- Last pinion in the gear train of a robot's shoulder or hip.
- Sits on a hardened 4 mm countershaft and must not slip on it; it is fitted on the bench and stays there.
- Drives the joint wheel: 60 teeth, module 0.8, 20 degrees, profile shift -0.3, 4 mm wide, axes 30 mm apart. Datum is the wheel's outboard face.
- A shaft collar ends 0.65 mm outboard of the datum. Inboard there is room for 15 mm, within 11 mm of the axis.
- Joint torque: 2.6 N m at peak, in both directions, with shocks of up to 2.5 times that when the robot is stopped in mid-swing.
- Open gears, greased, in a dry room.
- Two a year.

At 30 mm and module 0.8 the pair has 75 teeth, so the pinion gets 15. A standard 15-tooth pinion is undercut at its roots; a shift of +0.3 avoids that, and the wheel's -0.3 keeps the distance.

The peak force is 2.6 / 0.024 = 108 N. Over the wheel's 4 mm that is about 100 MPa at the tooth's root, and 250 MPa in those shocks. Each tooth meets the wheel four times as often as a wheel tooth does, so I hob the pinion from C45 and harden it. The face is 5 mm wide, 0.5 mm over the wheel at each side, and still clears the collar.

A set screw could slip under reversing torque. A 1.5 mm spring pin goes right through the 9 mm hub and the shaft; it takes 0.65 N m / 4 mm = 162 N at each side.

The model, in CadQuery:

```python
"""Counter pinion; z = 0 is its outboard face, 0.5 mm outboard of the brief's datum, and z points inboard."""

import math
import cadquery as cq

EDGE = 0.3  # lead-in chamfer
MODULE = 0.8
PINION_TEETH = 15
TOOTH_SHIFT = 0.3
BACKLASH = 0.03
PINION_T = 5
PINION_HUB_D = 9
PINION_HUB = 4.6
COUNTER_BEARING = (4, 10, 4, 11.6, 0.8)  # MF104ZZ, 270 N static, which is 5.5 N m at the joint
COUNTER_D = COUNTER_BEARING[0]
ROLL_PIN = 1.5  # ISO 8752


def teeth(module, count, shift=0.0):
    """A 20 degree involute spur gear's outline, with a tooth on +x."""
    pressure = math.radians(20)
    pitch = module * count / 2
    base, tip, root = pitch * math.cos(pressure), pitch + module * (1 + shift), pitch - module * (1.25 - shift)
    involute = lambda a: math.tan(a) - a
    half = lambda r: (math.pi / 2 + 2 * shift * math.tan(pressure) - BACKLASH / module) / count + involute(pressure) - involute(math.acos(min(base / r, 1)))
    point = lambda r, a: (r * math.cos(a), r * math.sin(a))
    radii = [root + (tip - root) * k / 5 for k in range(6)]
    step = 2 * math.pi / count
    outline = cq.Workplane("XY").moveTo(*point(root, -half(root)))
    for k in range(count):
        a = k * step
        outline = (
            outline.spline([point(r, a - half(r)) for r in radii[1:]], includeCurrent=True)
            .threePointArc(point(tip, a), point(tip, a + half(tip)))
            .spline([point(r, a + half(r)) for r in reversed(radii[:-1])], includeCurrent=True)
            .threePointArc(point(root, a + step / 2), point(root, a + step - half(root)))
        )
    return outline.close()


def pinion_blank():
    hub = (
        cq.Workplane("XY", origin=(0, 0, PINION_T))
        .circle(PINION_HUB_D / 2)
        .extrude(PINION_HUB)
        .faces(">Z")
        .edges()
        .chamfer(EDGE)
    )
    return (
        teeth(MODULE, PINION_TEETH, TOOTH_SHIFT)
        .extrude(PINION_T)
        .union(hub)
        .faces(">Z")
        .workplane(origin=(0, 0, 0))
        .hole(COUNTER_D)
        .faces("<Z")
        .edges(cq.selectors.RadiusNthSelector(0))
        .chamfer(EDGE)
    )


pin_hole = (
    cq.Workplane("YZ", origin=(0, 0, PINION_T + PINION_HUB / 2))
    .circle(ROLL_PIN / 2)
    .extrude(PINION_HUB_D, both=True)
)

result = pinion_blank().cut(pin_hole)
```
